Robot arm sections are joined by a collar with eight countersunk M5 screws round it. Something has to cover those screws and keep sap and dirt out, yet come off by hand for service.

Measure from the collar's shoulder, which is 117 to 118 mm across. The collar is 110 mm in diameter and 15 mm long. The screw heads lie at 8 mm, sunk 0.3 mm below the surface. The next section's face is at 16 mm; at some joints it turns against the collar at up to 180°/s and must not be touched. The cover may stand up to 2 mm proud of the shoulder.

It lives in a humid greenhouse, in sunlight. There are five to a robot, four black and the elbow's grey, and 50 robots a year, so 250.

A plain rubber ring holds itself on and needs no fastening. EPDM stands sun and damp. I cut it from tube, since 250 a year don't call for a mould.

The free bore is 107.8 mm, so on the 110 mm collar the ring is stretched by 2%. That is enough to grip, and the ring can still be drawn off by hand. The wall is 4.6 mm. Stretched, the outside grows from 117 to about 119 mm, so it stands 1 mm or less proud of the shoulder.

The width matters most. The ring is cut 15.6 mm wide, and the stretch narrows it by about 1%, to 15.45 mm. So it covers all the screw heads and a little under half of the 1 mm gap at the collar's end, but stays 0.55 mm clear of the face that turns.

The part in CadQuery (millimetres):

```python
"""Large band."""

import cadquery as cq

BAND_GAP = 0.4
BAND_STRETCH = 0.02  # a band is drawn with its free bore
LARGE_SEAM = dict(band=117, width=16, collar=110)


def sleeve(bore, d, z, length):
    return cq.Workplane("XY", origin=(0, 0, z)).circle(d / 2).circle(bore / 2).extrude(length)


def band_bore(seam):
    return round(seam["collar"] * (1 - BAND_STRETCH), 1)


seam = LARGE_SEAM

result = sleeve(band_bore(seam), seam["band"], 0, seam["width"] - BAND_GAP)
```
